Wanted: the upright panel between glass bay and electrics of a drinks machine, 100 a year. x from the middle, y rearward from its front face, z from the counter.

End plates: x = ±592, M5 at y 13, z 115/205/295. Deck underside: z = 356, M4 at y 11.5, x ±112.5/±337.5/±562.5. Deck nuts at x ±150/±300/±450, y 32, turn in Ø51. An arm passes below, top at z 92.

It carries:
- 14 valve docks, x ±75 to ±525 every 75: M3-size screws at ±10, Ø6 lead bush, z 327
- keypad bracket: M3 at x ±27, z 321/343; round-ended collar 37 × 15 at z 335
- board tray: M3 at x ±82, z 195/281
- two ribs: M4 at x ±187.5, z 140/265
- switch, cut-out 19.2 × 13, at (−570, 321)
- four lamps shining forward, 225 long, M3 fixings 246 apart, at x ±403, z 174/233

The keypad takes 150 N. The front gets splashed.

Many holes and few units point to laser-cut sheet: 1.5 mm steel DC01, bent and powder coated. All four edges turn to the rear, which stiffens the panel and leaves a smooth face to wipe.

The end flanges are 22 mm deep and carry M5 clinch nuts. The top flange is 20 mm, with M4 nuts for the deck. The Ø51 nut circles bite into it but leave 6.5 mm behind the face. The lower flange is only 10 mm and lies at z = 94, 2 mm above the arm.

Each lamp shines through three slots of 72 × 5 mm; the 5 mm bridges between them hold the sheet together. Lamps and ribs hang on pressed-in studs, so no screw heads show there. Dock, bracket and tray screws pass through Ø4 holes, which leave room to line the parts up. The keypad's push enters between the two ribs, which back the sheet 375 mm apart.

The part in CadQuery (millimetres):

```python
"""Front panel."""

import math

import cadquery as cq

REAR = (0, 1, 0)
UP = (0, 0, 1)
DOWN = (0, 0, -1)
SIDES = (-1, 1)
WIDE = {3: 4, 4: 5.5, 5: 6}  # clearance holes that lie across bends
CLINCH = {3: (4.2, 6.3, 1.5), 4: (5.4, 7.9, 2), 5: (6.4, 8.7, 2)}  # hole, body, height
INNER = 592
DECK = 358
SHEET = 1.5
DECK_T = 2
CEILING = DECK - DECK_T
FLANGE, SHORT_FLANGE = 22, 10
SLOT_Z = (85, 94)  # the arm's slot, below the panel
TOP_FLANGE = 20
PANEL_END_SCREWS = [(13, z) for z in (115, 205, 295)]
DECK_SCREWS = [(s * x, 11.5) for s in SIDES for x in (112.5, 337.5, 562.5)]
RIB_XS = (-187.5, 187.5)
RIB_STUD_ZS = (140, 265)
ROCKER, ROCKER_CUT = (-570, 321), (19.2, 13)
BAR_X, BAR_ZS = 403, (174, 233)
BAR_SLOT = (72, 5)
BAR_PITCH = 77
BAR_STUDS = 246
BARS = [(s * BAR_X, z) for s in SIDES for z in BAR_ZS]
BAR_FIXINGS = [(x + s * BAR_STUDS / 2, z) for x, z in BARS for s in SIDES]
PITCH = 75
STATIONS = [k for k in range(-7, 8) if k]  # the keypad takes the middle place
VALVE_XS = [k * PITCH for k in STATIONS]
LARGE_Y = 62
SMALL_Y = 32
TANKS = [(k * PITCH, LARGE_Y if k % 2 else SMALL_Y) for k in STATIONS]
SMALL_TANKS = [t for t in TANKS if t[1] == SMALL_Y]
SOCKET_NUT_ROOM = 51
VALVE_Z = 331
DOCK_SCREW_X = 10
VALVE_LEAD_Z = -4
LEAD_BUSH_D = 6
MOUNT_SCREW_X = 27
MOUNT_SCREW_ZS = (321, 343)
DUCT_Z = 335
COLLAR = (37, 15)
TRAY_SCREWS = [(s * 82, z) for s in SIDES for z in (195, 281)]
RIB_STUDS = [(x, z) for x in RIB_XS for z in RIB_STUD_ZS]
DOCK_SCREWS = [(x + s * DOCK_SCREW_X, VALVE_Z + VALVE_LEAD_Z) for x in VALVE_XS for s in SIDES]
MOUNT_SCREWS = [(s * MOUNT_SCREW_X, z) for s in SIDES for z in MOUNT_SCREW_ZS]


def middle(span):
    return (span[0] + span[1]) / 2


def length(span):
    return abs(span[1] - span[0])


def flange(corner, out, way, width, height, t):
    """A square bend of inside radius t. The sheet runs out to corner, the middle of the sharp outer edge, and turns that way."""
    c = math.sqrt(0.5)
    return (
        cq.Workplane(cq.Plane(corner, out, cq.Vector(*out).cross(cq.Vector(*way))))
        .moveTo(-2 * t, 0)
        .threePointArc((-2 * t + 2 * t * c, 2 * t - 2 * t * c), (0, 2 * t))
        .lineTo(0, height)
        .lineTo(-t, height)
        .lineTo(-t, 2 * t)
        .threePointArc((-2 * t + t * c, 2 * t - t * c), (-2 * t, t))
        .close()
        .extrude(width / 2, both=True)
    )


half, zs = INNER - 2 * SHEET, (SLOT_Z[1] + 2 * SHEET, CEILING - 2 * SHEET)
panel = (
    cq.Workplane("XZ")
    .moveTo(0, middle(zs))
    .rect(2 * half, length(zs))
    .extrude(-SHEET)
    .pushPoints([(x + k * BAR_PITCH, z) for x, z in BARS for k in (-1, 0, 1)])
    .slot2D(*BAR_SLOT)
    .cutBlind(-SHEET)
    .pushPoints([ROCKER])
    .rect(*ROCKER_CUT)  # 21 x 15 rocker switch
    .cutBlind(-SHEET)
    .pushPoints([(0, DUCT_Z)])
    .slot2D(COLLAR[0] + 1, COLLAR[1] + 1)
    .cutBlind(-SHEET)
    .pushPoints(DOCK_SCREWS + MOUNT_SCREWS + TRAY_SCREWS)
    .circle(WIDE[3] / 2)
    .cutBlind(-SHEET)
    .pushPoints([(x, VALVE_Z + VALVE_LEAD_Z) for x in VALVE_XS])
    .circle((LEAD_BUSH_D + 2) / 2)
    .cutBlind(-SHEET)
    .pushPoints(BAR_FIXINGS)
    .circle(3 / 2)
    .cutBlind(-SHEET)
    .pushPoints(RIB_STUDS)
    .circle(4 / 2)
    .cutBlind(-SHEET)
)

panel = panel.union(flange((0, 0, CEILING), UP, REAR, 2 * half - 4, TOP_FLANGE, SHEET))
panel = panel.union(flange((0, 0, SLOT_Z[1]), DOWN, REAR, 2 * half - 4, SHORT_FLANGE, SHEET))
for s in SIDES:
    panel = panel.union(flange((s * INNER, 0, middle(zs)), (s, 0, 0), REAR, length(zs) - 4, FLANGE, SHEET))
    panel = panel.cut(
        cq.Workplane("YZ", origin=(s * INNER, 0, 0))
        .pushPoints(PANEL_END_SCREWS)
        .circle(CLINCH[5][0] / 2)
        .extrude(-s * SHEET)
    )

ceiling = cq.Workplane("XY", origin=(0, 0, CEILING))
panel = panel.cut(ceiling.pushPoints(DECK_SCREWS).circle(CLINCH[4][0] / 2).extrude(-SHEET))
panel = panel.cut(ceiling.pushPoints(SMALL_TANKS).circle(SOCKET_NUT_ROOM / 2).extrude(-SHEET))

result = panel
```
